Along a low robot's left side, one part carries electronics, covers and the decks' edges. Coordinates: x left, y rearward, z up from the floor under the robot's centre.

- Chassis side face at x 324, with M5 threads at y −250, −115, 115, 268 and M10 hoisting threads at y −190, 235, all at z 48. The hoisting threads stay usable.
- A 160 mm wheel (axle y 0, z 80) and a rocker pin (y 140, z 80) lie behind this part, and are taken out sideways for service.
- Decks rest at z 240.5, with side screws at y −80, 5, 60, 270, z 233. Their sides stand 5 mm outside this part.
- A roof plate rests at z 223, with a screw at x 308, y −122. Its rear end is at y −108.
- Under the roof plate, ahead of y −140, lies the liner of a scanner's slot. Its underside is at z 177 as far back as y −240, then curves up to z 220 at about y −170.
- The side cover has six M4 screws and the corner panel two. Air must pass from the side cover's vents, at y 160 to 210, z 89 to 131.
- Electronics of 0.9 kg hang inside.
- A hand presses on the deck with 200 N.
- 600 a year.

Nearly everything here lies in one upright plane, so a flat 2 mm DC01 sheet with a single folded tab does the job. It is laser-cut, folded and powder-coated. Hands reach through the arch and the window, and the laser leaves their edges sharp: an edge tool breaks them by 0.3 mm on both faces before the sheet is folded. So small a break is a note on the drawing, and isn't modelled. The 5.4 mm holes are left as cut, since clinch nuts need the metal at the hole's edge.

An arch 172 mm wide, up to z 166, lets the wheel out with 6 mm to spare above and beside it. The band above it, about 74 mm high, joins the two ends. A 98 × 70 mm window gives access to the rocker pin, and lets the vents' air through. Holes of 11 mm keep the hoisting threads usable.

The decks stand on the sheet's upper edge, where it is stiffest. Ahead of y −104 that edge steps down to z 216 under the roof plate, and from y −146 it slopes down to z 170 under the slot's liner. The tab, 26 mm wide, folds inward at z 223 under the roof plate.

With the electronics in place nobody can hold a nut behind the sheet. The M4 screws therefore run in clinch nuts, and the decks' in threaded clinch spacers, all pressed into 5.4 mm holes.

The model, in CadQuery:

```python
"""Left side frame."""

import cadquery as cq

SIDES = (1, -1)  # left, right
EAVE_Z = 223
DECK_Z = 244
DECK_WALL = 3.5
CEILING_END_Y = -108
CEILING_SCREWS = {"front": (70, -316), "side": (308, -122)}
DECK_SCREW_YS = {"front": (-80, 5), "rear": (60, 270)}
DECK_SCREW_Z = 233
FRAME_TOP = DECK_Z - DECK_WALL
PANEL_SCREWS = [(-250, 70), (-250, 150)]
SIDE_SCREWS = [(-214, 72), (-214, 158), (-120, 200), (112, 200), (280, 200), (262, 85)]
FRAME_X = 324
HOIST_YS, HOIST_THREAD = (-190, 235), (10, 20)  # in each side, for the lifting studs of a spreader frame
SIDE_FRAME_SCREWS, SIDE_FRAME_SCREW_Z = (-250, -115, 115, 268), 48
WHEEL_D = 160
AXLE_Z = WHEEL_D / 2
PIVOT_Y = 140
SHEET = 2
CLINCH_D = 5.4
SAFETY = (110, 70, 45, 122)
CONTACTOR = (46, 50, 56, 58)
FUSE = (76, 30, 32, 88)
DUCT = (190, 34, 36, 150)
CLEAR = {3: 3.4, 4: 4.5, 5: 5.5, 6: 6.6, 8: 9, 10: 11}  # ISO 273

FRAME_FACE_X = FRAME_X + SHEET


def ears(unit, at):
    """The two holes of a boxed unit."""
    return [(at[0] + s * unit[3] / 2, at[1]) for s in SIDES]


SAFETY_AT, DUCT_AT = (-160, 115), (-4, 196)
CONTACTOR_AT, FUSE_AT = (238, 185), (150, 172)
SIDE_UNITS = [(SAFETY, SAFETY_AT), (CONTACTOR, CONTACTOR_AT), (FUSE, FUSE_AT), (DUCT, DUCT_AT)]
SIDE_FRAME_YS, SIDE_FRAME_FOOT, SIDE_FRAME_TAB, WHEEL_ARCH_D = (-263, 292), 34, (26, 28), 172
PIN_WINDOW, PIN_WINDOW_AT = (98, 70), (PIVOT_Y + 25, 97)
DECK_SPACERS = [(y, DECK_SCREW_Z) for ys in DECK_SCREW_YS.values() for y in ys]
TAB_BEND_Z = EAVE_Z - 2 * SHEET


def side_frame_web():
    """The flat part of a side frame, drawn in (y, z)."""
    (front, rear), step, shoulder = SIDE_FRAME_YS, CEILING_END_Y + 4, TAB_BEND_Z - 3
    plane = cq.Workplane("YZ", origin=(FRAME_X, 0, 0))
    window = plane.center(*PIN_WINDOW_AT).rect(*PIN_WINDOW).extrude(SHEET).edges("|X").fillet(10)
    return (
        plane.polyline([
            (front, SIDE_FRAME_FOOT), (rear, SIDE_FRAME_FOOT), (rear, FRAME_TOP), (step, FRAME_TOP),
            (step, shoulder), (-146, shoulder), (-200, 170), (front, 170),
        ])
        .close()
        .extrude(SHEET)
        .edges("|X")
        .fillet(3)
        .pushPoints([(0, 0)])
        .slot2D(WHEEL_ARCH_D + 2 * AXLE_Z, WHEEL_ARCH_D, 90)  # the wheel comes out here
        .cutBlind(SHEET)
        .cut(window)  # for the rocker's pin, and the vents' air
    )


bend = TAB_BEND_Z
tab_x, tab_y = CEILING_SCREWS["side"]
tab_end = FRAME_FACE_X - SIDE_FRAME_TAB[1]

# the inside radius of the bend is one thickness
tab = (
    cq.Workplane("XZ", origin=(0, tab_y + SIDE_FRAME_TAB[0] / 2, 0))
    .moveTo(FRAME_FACE_X, bend - 6)
    .lineTo(FRAME_FACE_X, bend)
    .tangentArcPoint((-2 * SHEET, 2 * SHEET))
    .lineTo(tab_end, EAVE_Z)
    .lineTo(tab_end, EAVE_Z - SHEET)
    .lineTo(FRAME_X - SHEET, EAVE_Z - SHEET)
    .tangentArcPoint((SHEET, -SHEET))
    .lineTo(FRAME_X, bend - 6)
    .close()
    .extrude(SIDE_FRAME_TAB[0])
)
tab_hole = cq.Workplane("XY", origin=(tab_x, tab_y, bend)).circle(CLINCH_D / 2).extrude(EAVE_Z - bend)

frame = side_frame_web()
for d, points in (
    (CLEAR[5], [(y, SIDE_FRAME_SCREW_Z) for y in SIDE_FRAME_SCREWS]),
    (CLEAR[HOIST_THREAD[0]], [(y, SIDE_FRAME_SCREW_Z) for y in HOIST_YS]),
    (CLINCH_D, SIDE_SCREWS + PANEL_SCREWS + DECK_SPACERS + [p for unit, at in SIDE_UNITS for p in ears(unit, at)]),
):
    holes = cq.Workplane("YZ", origin=(FRAME_X, 0, 0)).pushPoints(points).circle(d / 2).extrude(SHEET)
    frame = frame.cut(holes)

result = frame.union(tab).cut(tab_hole)
```
